Please design the lower half of a linear motor's magnet track; 300 a year. Datum: x from mid-travel, y from the guide's centreline, z from the granite.

It lies on a pocket floor at z 26, with a pocket wall at y 18. It holds ten magnets, 17 × 18 × 3.5 mm (x, y, z), at 20 mm pitch from x −90 to 90, y −9.5 to 8.5. Their poles alternate, so neighbours push and pull each other.

A moving coil blade, z 33 to 37, reaches in from the −y side as far as y 11.5; keep 0.4 mm clear of it. The upper half meets this one at z 35. It has M2.5 threads facing down at x ±18, ±54, ±90, y 15. Five more M2.5 screws pass through both halves into the floor at x 0, ±40, ±80, y 15. The magnets pull the halves together with about 700 N.

The yoke must carry magnetic flux, so it is mild steel, S235, milled, ground on its seat and nickel plated against rust. The blade and the floor leave 3.1 mm of height under the magnets, and I use 3 mm.

The section is an open L. A spine 5 mm wide stands at the back, 1 mm from the blade's edge. The 700 N acts 13 mm from the spine, where the bed is 3.8 mm thick and notched for screw heads: 700 × 13 / (167 × 3.8² / 6) = 23 MPa, which is low.

Glue alone would let the magnets creep before it sets. Each one lies between ribs 0.8 mm high, with 0.2 mm of play, and against a step at y 8.5. The ribs are only 11 mm long.

Notches 3 mm deep under the spine take the 2.5 mm heads of the joining screws, so the seat lies flat on the floor.

CAD program (build123d, mm):

```python
"""Track yoke."""

from build123d import *

CLEAR = {2: 2.4, 2.5: 2.9, 3: 3.4, 4: 4.5, 5: 5.5}
COUNTERBORE = {2.5: 5.5, 3: 6.5, 5: 10}


def row(count, pitch, middle=0):
    return [middle + pitch * (i - (count - 1) / 2) for i in range(count)]


def grid(us, vs):
    return [(u, v) for u in us for v in vs]


def rect(u0, u1, v0, v1, r=0):
    """An outline is a list of corners (u, v, radius)."""
    (u0, u1), (v0, v1) = sorted((u0, u1)), sorted((v0, v1))
    return [(u0, v0, r), (u1, v0, r), (u1, v1, r), (u0, v1, r)]


OPEN = 8  # how far the outline of an open cut runs past its piece
POCKET_Z = 26
TRACK_L, TRACK_H, TRACK_BACK, TRACK_FRONT, YOKE_T, YOKE_BACK = 200, 18, 17.5, -9.5, 3, 5
TRACK_TOP, MOTOR_Z = POCKET_Z + TRACK_H, POCKET_Z + TRACK_H / 2
SPINE_Y = TRACK_BACK - YOKE_BACK / 2
TRACK_SCREWS = grid(row(5, 40), [SPINE_Y])
POLE, MAGNET = 20, (17, 18, 3.5)  # poles alternate along each row, and north faces south across the gap
MAGNET_XS, MAGNET_STOP = row(10, POLE), TRACK_FRONT + MAGNET[1]
RIB_H, RIB_L, MAGNET_PLAY = 0.8, 11, 0.2  # each magnet lies between two ribs and against a step
YOKE_SCREWS, YOKE_SEAT = grid(row(6, 36), [SPINE_Y]), POCKET_Z + 3  # they hold the two halves against the magnets' 700 N
YOKE_PLAN = rect(*row(2, TRACK_L), TRACK_FRONT, TRACK_BACK)
YOKE_STEP = rect(*row(2, TRACK_L + 2 * OPEN), TRACK_FRONT - 1, TRACK_BACK - YOKE_BACK)
YOKE_GROOVE = rect(*row(2, TRACK_L + 2 * OPEN), TRACK_FRONT + RIB_L, MAGNET_STOP)
MAGNET_SEATS = [rect(*row(2, MAGNET[0] + MAGNET_PLAY, x), TRACK_FRONT - OPEN, MAGNET_STOP - 1) for x in MAGNET_XS]


def head_notch(x):
    """Outline of the notch for a screw head in a yoke's spine."""
    return rect(*row(2, COUNTERBORE[2.5], x), TRACK_BACK - YOKE_BACK, TRACK_BACK + OPEN, 2.5)


FACING = {"+Z": (0, 0, 0), "-Z": (180, 0, 0), "+X": (0, 90, 0), "-X": (0, -90, 0), "-Y": (90, 0, 0)}
DOWN = (Align.CENTER, Align.CENTER, Align.MAX)


def point(axis, level, u, v):
    return {"X": (level, u, v), "Y": (u, level, v), "Z": (u, v, level)}[axis[-1]]


def on(face, level, places):
    """Places on a face, with z pointing out of it."""
    return [Location(point(face, level, u, v), FACING[face]) for u, v in places]


def pad(outline, axis, start, end, mode=Mode.ADD):
    """Sketches an outline and extrudes it between two levels."""
    plane = {"X": Plane.YZ.offset(start), "Y": Plane.XZ.offset(-start), "Z": Plane.XY.offset(start)}[axis]
    with BuildSketch(plane, mode=Mode.PRIVATE) as sketch:
        Polygon(*[corner[:2] for corner in outline], align=None)
        for u, v, r in outline:
            if r:
                fillet(sketch.vertices().sort_by_distance((u, v, 0))[0], r)
    extrude(sketch.sketch, end - start, dir=point(axis, 1, 0, 0), mode=mode)


def cut(outline, axis, start, end):
    pad(outline, axis, start, end, Mode.SUBTRACT)


def drill(places, d, depth):
    with Locations(*places):
        Cylinder(d / 2, depth, align=DOWN, mode=Mode.SUBTRACT)


def yoke_half(way, screws, seat):
    """An open L, below (way -1) or above (+1) the coil, with notches for the heads of these screws."""
    outside = MOTOR_Z + way * TRACK_H / 2
    bed = outside - way * YOKE_T
    with BuildPart() as yoke:
        pad(YOKE_PLAN, "Z", outside, MOTOR_Z)
        cut(YOKE_STEP, "Z", bed - way * RIB_H, MOTOR_Z)
        for outline in (YOKE_GROOVE, *MAGNET_SEATS):
            cut(outline, "Z", bed, MOTOR_Z)
        for x, y in screws:
            cut(head_notch(x), "Z", seat, outside)
        drill(on("+Z", TRACK_TOP, TRACK_SCREWS), CLEAR[2.5], TRACK_H)
    return yoke.part


with BuildPart() as yoke:
    add(yoke_half(-1, YOKE_SCREWS, YOKE_SEAT))
    drill(on("+Z", MOTOR_Z, YOKE_SCREWS), CLEAR[2.5], TRACK_H / 2)

result = yoke.part
```
